Two gears of a servo turn on this fixed pin, one above the other, greased, in 2.00 mm reamed bores. Heights are from its foot. The foot is held in a brass bush of 2.00 mm bore, 3.0 mm long, in a 2.8 mm plate. The top slips into a second 2.00 mm bush from 13.3 mm, whose seat is closed at 15.5 mm. The lower gear, whose tooth roots are only 2.82 mm across, runs at 5,400 rpm. At stall the upper gear, from 5.95 to 13.25 mm, presses with about 320 N at its lower end and 260 N at its upper. The yearly number is 20,000.

The lower gear fixes the diameter: a 2 mm bore leaves it 0.41 mm of rim, and a 2.5 mm pin would leave 0.16 mm. So strength has to come from the steel.

With free ends, 320 N at 2.95 mm from the lower bush makes about 680 N·mm, which over 0.76 mm³ is 890 MPa. The clamped foot lowers that somewhat. I use 100Cr6 at 60 HRC, which also resists wear under the gears.

The blank is sheared from wire and pointed in one blow, then hardened and ground centreless. The foot is 2.01 mm over 2.8 mm for the press; the rest is 1.98 mm, a running fit. At 15.3 mm long it ends 0.2 mm short of the closed seat. Both ends have 0.3 mm chamfers.

The part in CadQuery (millimetres):

```python
"""Centre pin."""

import cadquery as cq

LEAD_IN = 0.3
DECK_T = 2.8
BORE, PIN_D = 2, 1.98  # H7 on e7; the gears' bores are reamed before air hardening, not honed after it
FOOT_D, FOOT_L, CENTRE_PIN_L = BORE + 0.01, DECK_T, 15.3


def pin(diameter, length):
    return (
        cq.Workplane("XY")
        .circle(diameter / 2)
        .extrude(length)
        .edges("%CIRCLE")
        .chamfer(LEAD_IN)
    )


centre = pin(FOOT_D, CENTRE_PIN_L).cut(
    cq.Workplane("XY")
    .workplane(offset=FOOT_L)
    .circle(FOOT_D)
    .circle(PIN_D / 2)
    .extrude(CENTRE_PIN_L)
)

result = centre
```
